An atomiser in a robot's water tank works only while water touches its back. The robot hangs on a vertical pane with any edge down, so the water moves about. This part brings it to the atomiser. Dimensions are in the plane of the pane.

- Tank inside: from x = -2 to 103. It is about 9 mm wide near the atomiser, and lies between y = -29 and about -54 further along.
- Atomiser: the middle of its back is at (14, -50.1), behind a 10 mm round outlet, and 0.4 mm further from the pane than the pins' feet. The back leans 20°: toward the pins' tips it lies further out of the tank. It needs light, steady contact.
- Three pins in the tank, 2 to 2.4 mm thick and 4 mm high, stand at (22.5, -40.7), (47, -44) and (85, -43). The lid closes 0.2 mm above their tips.
- Cleaning water with a little detergent; no loose fibres.
- 60,000 a year.

Felt draws water along itself in any direction and needs no moving part. Polyester felt doesn't rot in standing water, and a flat shape can be die cut.

The strip is 5 mm wide and 4 mm thick, which passes the 10 mm outlet with room for water beside it. Its tongue is 0.3 mm longer than the distance to the middle of the atomiser, to press lightly on the back. The back leans 20°, so the end is cut at 20° too: with a square end only 1.2 mm of the 4 mm thickness would touch, and the face at the pins' tips would stand 1 mm off. This makes the tongue 1.5 mm longer on that face than on the other. The die cuts square, so the end takes a second cut with a tilted blade.

From there it zigzags. It comes within about 1 mm of the inner side near x = 32, of the outer side near x = 70 and of the far end, so some part dips into the water in most positions. Three 11 mm eyes with 2.4 mm holes sit on the pins and keep the felt from tearing there.

With the atomiser's end down, the last 13 mm of the tank lie below the felt, and a little water stays behind. The lift from the far end, over 80 mm, has to be tested.

The part in build123d (millimetres):

```python
"""Wick. Its eyes sit on three pins of the tank, and its tongue reaches through the outlet and presses on the back of the atomiser.
Its face at the pins' feet is z = 0; NOZZLE_Z counts from 39 mm below that."""

import math
from build123d import *

def polar(radius, degrees):
    return radius * math.cos(math.radians(degrees)), radius * math.sin(math.radians(degrees))


SPRAY_X = 14
TANK_POSTS = [(47, -44), (85, -43)]
WICK_Z = 39
WICK_T = 4
WICK_W = 5
WICK_EYE = 11
WICK_PIN = 2.4
WICK_PATH = [(SPRAY_X, -43.8), (22.5, -40.7), (32, -32.6), TANK_POSTS[0], (70, -51.2), TANK_POSTS[1], (99.4, -39), (99.2, -30)]
WICK_POSTS = [WICK_PATH[1], *TANK_POSTS]
NOZZLE_Z = 39.8
NOZZLE_Y = -49
NOZZLE_TILT = 20
MESH_T = 0.7
MESH_RING_SET = 3.1
NOZZLE = Plane(origin=(SPRAY_X, NOZZLE_Y, NOZZLE_Z), x_dir=(1, 0, 0), z_dir=(0, *polar(-1, NOZZLE_TILT)))


def oblong(x, y, length, width, radius=0, turn=0):
    with BuildSketch() as sketch, Locations((x, y)):
        if radius:
            RectangleRounded(length, width, radius, rotation=turn)
        else:
            Rectangle(length, width, rotation=turn)
    return sketch.sketch


def web(start, end, thickness):
    """The outline of a straight rib between two points."""
    run = Vector(end) - Vector(start)
    return oblong(*tuple(Vector(start) + run / 2)[:2], run.length, thickness, turn=math.degrees(math.atan2(run.Y, run.X)))


# The tongue's end is cut parallel to the atomiser's back, 0.3 mm beyond it
cut = Pos(0, -0.3, -WICK_Z) * NOZZLE.location * Pos(0, 0, (MESH_RING_SET - MESH_T) / 2)
path = [(SPRAY_X, cut.position.Y - 2), *WICK_PATH]
with BuildPart() as wick:
    with BuildSketch():
        add([web(start, end, WICK_W) for start, end in zip(path, path[1:])])
        with Locations(*path[1:-1]):
            Circle(WICK_W / 2)
        with Locations(*WICK_POSTS):
            Circle(WICK_EYE / 2)
            Circle(WICK_PIN / 2, mode=Mode.SUBTRACT)
    extrude(amount=WICK_T)
    with Locations(cut):
        Box(WICK_W + 1, 3 * WICK_T, WICK_T, align=(Align.CENTER, Align.CENTER, Align.MIN), mode=Mode.SUBTRACT)

result = wick.part
```
